The column turns on a robot's base and carries its shoulder. Heights are from its underside, distances from the upright axis A1.

- Below: A1 reducer carrier, Ø240, face 5 mm up; twelve M12 on a 206 mm circle; cable sleeve Ø42, 73 mm out
- A1 motor: face 115 mm up, spigot Ø180, four M12 on 235 mm
- Shoulder axis A2: level, 350 mm out, 410 mm up. Carrier Ø190, face 125 mm right of the centre plane, eight M14 on 164 mm, cable sleeve Ø38, 65 mm from A2; the same motor, face 14 mm left
- Both pinions sit on their motors' shafts and run in a 68 × 12 mm bearing at the carrier
- An 8 mm dowel stands 10 mm out of each carrier, as far from the axis as its cable sleeve
- A1's oil filler: M16 × 1.5, 74 mm out, reached through the turret's wall
- M8 zeroing gauges: for A1, 269 mm behind the axis; for A2, below it and 170 mm right of the centre plane
- One M5 earth screw inside
- Two Ø60 × 60 mm buffers, 178 mm from A2, stop the link
- A stop pin 214 mm from A1 takes 58 kN
- Tilt at A1: 9 kN m
- A 31 mm harness passes inside and must be reachable
- The 680 kg robot is lifted by this part
- 1,500 a year

Two drives at right angles, a cable way and lifting points in one stiff body call for a cored casting. I choose ductile iron: it is stiff, and tougher than grey iron where the stop pin and buffers strike.

A round turret, Ø380 with 15 mm walls, surrounds the A1 motor's seat and runs into a hollow cheek 132 mm thick for A2. One core forms both rooms, so the harness passes from one to the other, and a Ø90 window lets a hand in.

Behind the carriers the walls are 34 and 33 mm thick, enough for 24 mm of thread. The tilt puts about 4 × 9,000 / (12 × 0.206) = 15 kN on the worst M12, well within its preload.

Carrier pilot, bearing seat and motor spigot are ground in line, because the pinion's mesh depends on all three. Each carrier's dowel gets a radial slot, as the pilot already centres it. Lugs back the buffers, a deep boss holds the stop pin, and four M20 threads in the round plate take eyebolts.

CAD program (CadQuery, mm):

```python
"""Column. z counts from the floor under the robot, so the column's underside lies at 405; x points to the shoulder, y to the left."""

import math
import cadquery as cq

TAP_DRILL = {3: 2.5, 4: 3.3, 5: 4.2, 6: 5, 8: 6.8, 10: 8.5, 12: 10.2, 14: 12, 16: 14.5, 20: 17.5}
O = (0, 0)


def polar(r, angle, at=O):
    return at[0] + r * math.cos(math.radians(angle)), at[1] + r * math.sin(math.radians(angle))


def circle_of(r, count, start=0, at=O):
    return [polar(r, start + k * 360 / count, at) for k in range(count)]


def grid_of(du, dv, at=O):
    return [(at[0] + i * du / 2, at[1] + j * dv / 2) for i, j in ((-1, -1), (1, -1), (1, 1), (-1, 1))]


def oblong(u0, u1, v0, v1, r=0):
    return [(u0, v0, r), (u1, v0, r), (u1, v1, r), (u0, v1, r)]


def turned_by(outline, angle, at=O):
    return [(*polar(math.hypot(p[0], p[1]), math.degrees(math.atan2(p[1], p[0])) + angle, at), *p[2:]) for p in outline]


def swung(angle, at=O):
    """A frame on a level axis: x along the radius at that angle, z along the tangent."""
    return cq.Location(cq.Vector(at[0], 0, at[1]), cq.Vector(0, 1, 0), -angle)


SHOULDER = (350, 815)  # A2: out from A1, up from the floor
A2_LIMITS = (-135, 35)
STOCK = 4  # on the machined faces of the large castings
DRAFT = 1.5
SNUG = 0.004  # off the seat (K6) of a bearing whose inner ring is pressed
DOWEL_PLAY, DOWEL_TRAVEL = 0.03, 2  # a slot is so much wider (E8) and longer than its dowel
HEAVY = dict(carrier=240, bolts=103, bolt_m=12, spread=(-24.5, -12.5, 12.5, 24.5), sleeve=73, sleeve_d=42, shaft=45, seal=62, bearing=(68, 12))  # A1
LARGE = dict(carrier=190, bolts=82, bolt_m=14, spread=(-24, 0, 24), sleeve=65, sleeve_d=38, shaft=45, seal=62, bearing=(68, 12))  # A2
PILOT_DEPTH = 5
POSTS = (0, 120, 240)
CARRIER_PIN = (8, 11.5)  # the dowel's hole in a carrier, and its slot in the casting: across, deep
MOTOR_220 = dict(frame=220, corner=135, spigot=180, pcd=235, screw=12, box=40, plugs=22)
FACE_LAND = 3
FACE_GROOVE = (4, 2.3)
SLEEVE_ANGLE = {"A1": -90, "A2": -110}  # the cable sleeve in each carrier
FILLER_R = 74
FILLER_Z = 478


def carrier_spots(unit, sleeve_angle=0, at=O):
    return [polar(unit["bolts"], sleeve_angle + post + side, at) for post in POSTS for side in unit["spread"] if post or side]


# the buffer's axis: radius and level; its size; its middle from that of the link arm's dog, in degrees
A2_STOP = dict(r=178, y=-155, length=60, stud=10, half=39)
OVERRUN = 1
STUD = 20
LUG_STOCK = 3
GAUGE_PIN, GAUGE_GAP, GAUGE_SUNK = 43.5, 0.5, 22  # the sprung pin of A1 to A3: its length, how far it stands off the next link, how deep it sits in a lug

DRUM_TOP = 402
TRACK_R = 214
STOP_PIN = (40, 50)
PLATE_R, PLATE_Z, PLATE_RIM, PLATE_STEP, PLATE_TOP = 353, 405, 428, 332, 443
TURRET_R, TURRET_WALL = 190, 15
TURRET_EDGE = [(-220, 585), (-130, 590), (220, 830)]  # x, z
A1_FACE, A1_PAD_D = PLATE_Z + PILOT_DEPTH, 490
A1_FLOOR, A1_DECK, A1_MOTOR_Z = 444, 498, 520
CHEEK = [(140, 430), (252, 430), (515, 700, 70), (515, 980, 160), (275, 980, 100), (184, 915, 40), (140, 790, 80)]
CHEEK_ROOM = [(204, 446, 8), (244, 446, 12), (497, 708, 55), (497, 962, 142), (281, 962, 84), (204, 905, 20)]
CHEEK_Y, CHEEK_ROOM_Y = (-122, 10), (-92, -8)
A2_PAD_Y, A2_PAD_D, A2_MOTOR_Y = -130, 236, 14
A2_FACE = A2_PAD_Y + PILOT_DEPTH
COLUMN_WINDOW, WINDOW_D, WINDOW_PAD = (280, 598), 92, 136
WINDOW_SPOTS = circle_of(57, 4, 45, COLUMN_WINDOW)
PIN_BOSS, REAR_PAD, RIM_LUG = oblong(-36, 36, 420, 464, 12), oblong(-232, -120, 420, 470, 6), oblong(-312, -270, 416, 445.5, 4)
A1_GAUGE, A1_GAUGE_Z = (-269, 0), DRUM_TOP + GAUGE_GAP + GAUGE_PIN
LIFTING_SPOTS = grid_of(350, 450)
COLUMN_EARTH, EARTH_Y = (300, 582), CHEEK_ROOM_Y[0] + 6  # behind the window
A2_LUG_ANGLES = {-1: -A2_LIMITS[1] - OVERRUN - A2_STOP["half"], 1: -A2_LIMITS[0] + OVERRUN + A2_STOP["half"]}
A2_LUG_R, A2_LUG_T, A2_LUG_Y = (150, 198), 48, (-124, -180)  # the buffers' lugs
A2_TRACK_R, A2_GAUGE_Y = 139, -170  # on the link arm's rim
NORMAL = {"x": 1, "y": -1, "z": 1}  # which way each drawing plane faces along its axis


def plane_of(axis, level=0, at=O):
    u, v = at
    return {
        "z": cq.Plane((u, v, level), (1, 0, 0), (0, 0, 1)),
        "y": cq.Plane((u, level, v), (1, 0, 0), (0, -1, 0)),
        "x": cq.Plane((level, u, v), (0, 1, 0), (1, 0, 0)),
    }[axis]


def along(axis, way=1):
    return cq.Vector(*(way * (axis == name) for name in "xyz"))


def spot(axis, level, at=O, way=1):
    """A place whose z points along the axis."""
    plane = plane_of(axis, level, at)
    return cq.Location(cq.Plane(plane.origin, plane.xDir, along(axis, way)))


def drawn(outline, plane, inset=0):
    """The outline of a polygon; a third number rounds that corner. An inset shrinks a convex one."""
    path = cq.Workplane(plane)
    for k, (u, v, *r) in enumerate(outline):
        corner = cq.Vector(u, v, 0)
        back = (cq.Vector(*outline[k - 1][:2], 0) - corner).normalized()
        ahead = (cq.Vector(*outline[(k + 1) % len(outline)][:2], 0) - corner).normalized()
        inward, half = (back + ahead).normalized(), back.getAngle(ahead) / 2
        corner = corner + inward * (inset / math.sin(half))
        radius = max((r[0] if r else 0) - inset, 0)
        start = corner + back * (radius / math.tan(half))
        path = path.lineTo(start.x, start.y) if k else path.moveTo(start.x, start.y)
        if radius:
            middle = corner + inward * (radius / math.sin(half) - radius)
            end = corner + ahead * (radius / math.tan(half))
            path = path.threePointArc((middle.x, middle.y), (end.x, end.y))
    return path.close()


def prism(outline, axis, start, end, taper=0):
    base = drawn(outline, plane_of(axis, start))
    if not taper:
        return base.extrude(NORMAL[axis] * (end - start))
    top = drawn(outline, plane_of(axis, end), abs(end - start) * math.tan(math.radians(taper)))
    return cq.Workplane(obj=cq.Solid.makeLoft([base.val(), top.val()], True))


def spun(profile, axis="z", at=O):
    """Revolves (radius, level) points about the axis."""
    plane = plane_of(axis, 0, at)
    seam = plane.xDir * 0.6 + plane.yDir * 0.8
    return drawn(profile, cq.Plane(plane.origin, seam, seam.cross(along(axis)))).revolve(360, (0, 0, 0), (0, 1, 0))


def disc(d, axis, start, end, at=O, taper=0):
    return spun([(0, start), (d / 2, start), (d / 2 - abs(end - start) * math.tan(math.radians(taper)), end), (0, end)], axis, at)


def bore(body, axis, face, way, at, d, depth, lead=0.8):
    """Bores with a lead-in chamfer."""
    r, floor = d / 2, face + way * depth
    mouth = [(r + lead, face), (r, face + way * lead)] if lead else [(r, face)]
    return body.cut(spun([(0, face), *mouth, (r, floor), (0, floor)], axis, at))


def dowel_slot(body, axis, face, way, at, d, depth, angle):
    """It points at the pilot or dowel that locates the piece, so that its own dowel only clocks."""
    slot = cq.Workplane(plane_of(axis, face, at)).slot2D(d + DOWEL_TRAVEL, d + DOWEL_PLAY, angle)
    return body.cut(slot.extrude(NORMAL[axis] * way * depth))


def drill(body, axis, face, way, spots, d, depth, thread=0, sink=None, frame=cq.Location(), point=140):
    """Drilled, tapped and counterbored holes, each with its drill point."""
    r = (TAP_DRILL[d] if thread else d) / 2
    wide = [(d / 2, 0), (d / 2, thread), (r, thread)] if thread else [(r, 0)]
    if sink:
        wide = [(sink[0] / 2, 0), (sink[0] / 2, sink[1]), (wide[0][0], sink[1]), *wide[1:]]
    bit = spun([(0, 0), *wide, (r, depth), (0, depth + r / math.tan(math.radians(point / 2)))]).solids().val()
    return body.cut(cq.Compound.makeCompound([bit.moved(frame * spot(axis, face, p, way)) for p in spots]))


def roof(body, level, way, draft):
    """Trims at a level, leaning in by the draft on both sides of the parting."""
    eaves = level - way * 400 * math.tan(math.radians(draft))
    points = [(0, level), (400, eaves), (400, level + way * 30), (-400, level + way * 30), (-400, eaves)]
    return body.cut(prism(points, "x", -400, 400))


def pillow(outline, start, end, edge, parting=0, taper=DRAFT):
    """An outline drawn out both ways along y from the parting, with draft and rounded edges."""
    halves = []
    for level, r in zip((start, end), edge):
        half = prism(outline, "y", parting, level, taper)
        if r:
            half = half.faces(">Y" if level > parting else "<Y").edges().fillet(r)
        halves.append(half)
    return halves[0].union(halves[1])


def column_skin():
    column = disc(2 * TURRET_R, "z", PLATE_RIM, TURRET_EDGE[-1][1])
    for side in (-1, 1):  # the turret's edge climbs toward the cheek
        above = drawn([*TURRET_EDGE, (220, 900), (-220, 900)], plane_of("y")).val()
        column = column.cut(cq.Solid.extrudeLinear(above, [], cq.Vector(0, side, -0.04) * 220))
    # the round plate
    plate = spun([(0, PLATE_Z), (PLATE_R, PLATE_Z), (PLATE_R, PLATE_RIM, 5), (PLATE_STEP + 3, PLATE_RIM + 1, 3), (PLATE_STEP, PLATE_TOP - 7, 3), (PLATE_STEP - 20, PLATE_TOP + 1), (0, PLATE_TOP + 1)])
    plate = roof(plate, PLATE_Z + 0.5, -1, 1.1)
    plate = roof(plate, PLATE_TOP, 1, 1.1)
    column = column.union(plate)
    column = column.union(spun([(0, PLATE_RIM), (TURRET_R + 26, PLATE_RIM + 8), (TURRET_R + 2, PLATE_TOP + 1, 14), (TURRET_R - 2, PLATE_TOP + 25), (0, PLATE_TOP + 25)]))
    # the pad on the A1 carrier; it also holds down the loose stop that the stop pin pushes along a channel in the base
    column = column.union(roof(disc(A1_PAD_D, "z", PLATE_Z - 8, PLATE_Z + 10), PLATE_Z - 5.9, -1, 1.05))
    column = column.union(pillow(CHEEK, *CHEEK_Y, (14, 6), taper=2))
    column = column.union(disc(A2_PAD_D, "y", CHEEK_Y[0] + 5, A2_PAD_Y - STOCK, SHOULDER, taper=10))
    for way, angle in A2_LUG_ANGLES.items():
        face = A2_STOP["length"] / 2
        lug = turned_by(oblong(*A2_LUG_R, way * (face - LUG_STOCK - 2), way * (face + A2_LUG_T), 5), angle, SHOULDER)
        column = column.union(prism(lug, "y", CHEEK_Y[0] + 22, A2_LUG_Y[1], taper=DRAFT))
    column = column.union(prism(PIN_BOSS, "y", 150, TRACK_R + 38, taper=1.2))
    column = column.union(pillow(REAR_PAD, -108, 108, (3, 3), taper=1.2))
    column = column.union(pillow(RIM_LUG, -168, 168, (0, 0), taper=1.1))
    column = column.union(spun([(0, PLATE_RIM), (40, PLATE_RIM), (40, PLATE_RIM + 8), (14, A1_GAUGE_Z), (0, A1_GAUGE_Z)], "z", A1_GAUGE))
    column = column.union(disc(2 * MOTOR_220["corner"] + 8, "y", 0, A2_MOTOR_Y + STOCK - 1.5, SHOULDER, taper=5))
    column = column.union(disc(WINDOW_PAD, "y", 0, A2_MOTOR_Y + STOCK, COLUMN_WINDOW, taper=5))
    rib = turned_by(oblong(-52, 52, -15, 15, 14), 68, (250, 530))  # rib under the shoulder
    return column.union(prism(rib, "y", CHEEK_Y[0] + 10, CHEEK_Y[0] - 20, taper=8))


def column_room():
    cup, neck = TURRET_R - TURRET_WALL, MOTOR_220["spigot"] / 2 - STOCK
    room = spun([(0, A1_FLOOR), (cup - 3, A1_FLOOR, 10), (cup - 3, A1_DECK, 10), (neck, A1_DECK), (neck, A1_MOTOR_Z + STOCK), (cup, A1_MOTOR_Z + STOCK, 8), (cup, 940), (0, 950)])
    return (
        room.union(pillow(CHEEK_ROOM, *CHEEK_ROOM_Y, (6, 6), sum(CHEEK_ROOM_Y) / 2, 1))
        .union(prism(oblong(-90, -14, A1_FLOOR + 3, A1_DECK - 1, 14), "x", 100, 225))
        .cut(disc(24, "y", CHEEK_ROOM_Y[0] - 1, EARTH_Y + 2, COLUMN_EARTH, taper=10))
        .union(disc(2 * neck, "y", -30, 90, SHOULDER, taper=1.2))
        .union(disc(WINDOW_D, "y", -30, 80, COLUMN_WINDOW, taper=1.2))
    )


def buffer_face(stop, angle, way, at, off=0):
    """The line of a buffer's seat, or one that lies `off` in front of it."""
    return turned_by([(stop["r"] + side * 42, way * (stop["length"] / 2 - off)) for side in (-1, 1)], angle, at)


def machine(body, unit, motor, axis, at, face, wall, motor_face, sleeve_angle, box_angle):
    """What a casting needs to stand between a carrier and its motor."""
    bearing_d, bearing_depth = unit["bearing"][0] - SNUG, unit["bearing"][1] + 0.1
    seal_face, seal_depth = face + bearing_depth, 10
    body = bore(body, axis, face - PILOT_DEPTH, 1, at, unit["carrier"], PILOT_DEPTH)
    body = bore(body, axis, face, 1, at, bearing_d, bearing_depth, 0.5)  # the carrier closes this seat
    body = bore(body, axis, seal_face, 1, at, unit["seal"], seal_depth)
    body = bore(body, axis, seal_face + seal_depth, 1, at, unit["shaft"] + 6, wall + 2 - bearing_depth - seal_depth, 0)
    body = bore(body, axis, face, 1, polar(unit["sleeve"], sleeve_angle, at), unit["sleeve_d"] + 2, wall + 2, 0)
    body = bore(body, axis, motor_face, -1, at, motor["spigot"], 24)
    groove = bearing_d / 2 + FACE_LAND
    body = body.cut(spun(oblong(groove, groove + FACE_GROOVE[0], face, face + FACE_GROOVE[1]), axis, at))
    leads = [polar(side * motor["plugs"], box_angle + 90, polar((motor["frame"] + motor["box"]) / 2, box_angle, at)) for side in (-1, 1)]
    body = drill(body, axis, face, 1, carrier_spots(unit, sleeve_angle, at), unit["bolt_m"], 28, 24)
    body = drill(body, axis, motor_face, -1, circle_of(motor["pcd"] / 2, 4, box_angle + 45, at), motor["screw"], 30, 26)
    body = drill(body, axis, motor_face, -1, leads, 16, 26)
    post = sleeve_angle + POSTS[1]
    return dowel_slot(body, axis, face, 1, polar(unit["sleeve"], post, at), *CARRIER_PIN, post)


column = column_skin().cut(column_room())

# faces
column = column.cut(prism(oblong(-900, 900, -900, 900), "z", PLATE_Z, PLATE_Z - 30))
column = column.cut(disc(304, "z", A1_MOTOR_Z, A1_MOTOR_Z + 10))
column = column.cut(disc(A2_PAD_D, "y", A2_PAD_Y, A2_PAD_Y - 6, SHOULDER))
for way, angle in A2_LUG_ANGLES.items():
    seat = buffer_face(A2_STOP, angle, way, SHOULDER) + buffer_face(A2_STOP, angle, way, SHOULDER, 12)[::-1]
    column = column.cut(prism(seat, "y", *A2_LUG_Y))
for at, d in ((SHOULDER, 2 * MOTOR_220["corner"] + 8), (COLUMN_WINDOW, WINDOW_PAD)):
    column = column.cut(disc(d, "y", A2_MOTOR_Y, A2_MOTOR_Y + 6, at))

# seats of the carriers and motors
column = machine(column, HEAVY, MOTOR_220, "z", O, A1_FACE, A1_FLOOR - A1_FACE, A1_MOTOR_Z, SLEEVE_ANGLE["A1"], 180)
column = machine(column, LARGE, MOTOR_220, "y", SHOULDER, A2_FACE, CHEEK_ROOM_Y[0] - A2_FACE, A2_MOTOR_Y, SLEEVE_ANGLE["A2"], 180)
column = bore(column, "z", PLATE_Z, 1, (0, TRACK_R), *STOP_PIN)
for at in LIFTING_SPOTS:
    column = column.cut(disc(42, "z", PLATE_TOP, PLATE_TOP - 6, at))
column = column.cut(disc(25, "y", EARTH_Y + 3, EARTH_Y, COLUMN_EARTH))

# holes
column = drill(column, "y", A2_MOTOR_Y, -1, WINDOW_SPOTS, 5, 15, 11)
column = drill(column, "z", PLATE_Z, 1, [A1_GAUGE], 8, 50, 46)
column = drill(column, "z", SHOULDER[1] - A2_TRACK_R - GAUGE_GAP - GAUGE_PIN - GAUGE_SUNK, 1, [(SHOULDER[0], A2_GAUGE_Y)], 8, 62, 32, point=118)
column = drill(column, "z", PLATE_Z, 1, circle_of(318, 2, 63), 8, 42, 38)  # for the fixture
column = drill(column, "z", PLATE_Z, 1, LIFTING_SPOTS, 20, 45, 39)  # four eyebolts DIN 580 M20, 860 kg each at 45 degrees, lift the folded robot
column = drill(column, "z", A1_FACE, 1, [(0, FILLER_R)], 16, 42, 38, (24, 1.5))
column = drill(column, "y", TURRET_R + 1, -1, [(0, FILLER_Z)], 16.5, 24)
column = drill(column, "y", EARTH_Y, -1, [COLUMN_EARTH], 5, 15, 12)
for way, angle in A2_LUG_ANGLES.items():
    column = drill(column, "z", way * A2_STOP["length"] / 2, way, [(A2_STOP["r"], A2_STOP["y"])], A2_STOP["stud"], STUD + 6, STUD + 2.5, frame=swung(angle, SHOULDER))

result = column
```
